At a robot's elbow, two cable bundles arch over the joint and need one firm hold in front of the gear case. The datum is the forearm's roll axis, with y to the side and z up.

- The gear case has two posts, 57 mm high, with M6 threads in their ends at (−38, −110) and (20, −128).
- A bought cable clamp, 38 mm high with its strap, must sit between the case and this part, centred at (−14, −170). Its two M6 screws are 74 mm apart, on a line that rises 25° toward +y. Its strap is 2 mm thick.
- A cover's wall runs from (25, −88) to (59, −139); stay at least 5 mm off it.
- The forearm sweeps past 27 mm in front of the posts' ends.
- The cables pull with up to 100 N.
- Weld spatter strikes it from the front.
- 400 a year.

Posts and clamp lie in one plane, so a flat plate is enough, with no bends. It also shields the clamp from spatter. Stainless 304 needs no paint that spatter would burn off; the plate is laser-cut, tapped and tumbled.

The clamp is screwed on from behind, straight into the plate. That sets the thickness: 6 mm gives an M6 thread one diameter of length, and an 8 mm screw through the 2 mm strap ends flush with the front.

Strength is no issue. The clamp hangs about 50 mm below the posts, and 100 N there stresses the plate by roughly 10 MPa.

Two 7 mm holes fit the posts, each with about 8 mm of metal at its narrowest side. The slanted edge keeps about 10 mm off the cover's wall. With its screw heads the plate stands 12 mm in front of the posts, so the forearm passes 15 mm away. The program also cuts three holes of 6.5 mm that nothing here uses. Two of them, at (−30, −148) and (−35, −160), open over a cable bundle just above the clamp and would let spatter through to it, so all three must be left out before the plate is cut.

CAD program (OpenSCAD, mm):

```openscad
// Cable bracket, drawn flat: x and y here are the brief's y and z, from the roll axis. z = 0 is the face on the posts, and z runs to the front.

$fn = 96;
eps = 0.01;

STRAP_SCREWS = [[-37, 0], [37, 0]];
BRACKET_POSTS = [[-38, -110], [20, -128]];
BRACKET_PLATE = 6;
BRACKET = [[-48, -94, 8], [-58, -200, 6], [54, -200, 6], [52, -146, 10], [28, -118, 10]];  // x, y, corner radius
BRACKET_CLAMP = [-14, -170];
BRACKET_CLAMP_TURN = 25;
BRACKET_HOLES = [[-30, -148], [-35, -160], [40, -190]];

function polar(radius, angles, centre = [0, 0]) =
    [for (a = angles) centre + radius * [cos(a), sin(a)]];

function point(corner) = [corner[0], corner[1]];
function unit(v) = v / norm(v);

BRACKET_TAPS = polar(STRAP_SCREWS[1][0], [BRACKET_CLAMP_TURN, BRACKET_CLAMP_TURN + 180], BRACKET_CLAMP);

// A convex polygon with rounded corners.
module rounded(corners) {
    n = len(corners);
    hull()
        for (i = [0 : n - 1]) {
            corner = point(corners[i]);
            r = corners[i][2];
            back = unit(point(corners[(i + n - 1) % n]) - corner);
            on = unit(point(corners[(i + 1) % n]) - corner);
            translate(corner + (back + on) * r / abs(cross(on, back)))
                circle(r);
        }
}

module holes(places, diameter) {
    for (p = places)
        translate([p[0], p[1], -eps])
            cylinder(h = BRACKET_PLATE + 2 * eps, d = diameter);
}

module bracket() {
    difference() {
        linear_extrude(BRACKET_PLATE)
            rounded(BRACKET);
        holes(BRACKET_POSTS, 7);
        holes(BRACKET_TAPS, 6);
        holes(BRACKET_HOLES, 6.5);
    }
}

bracket();
```
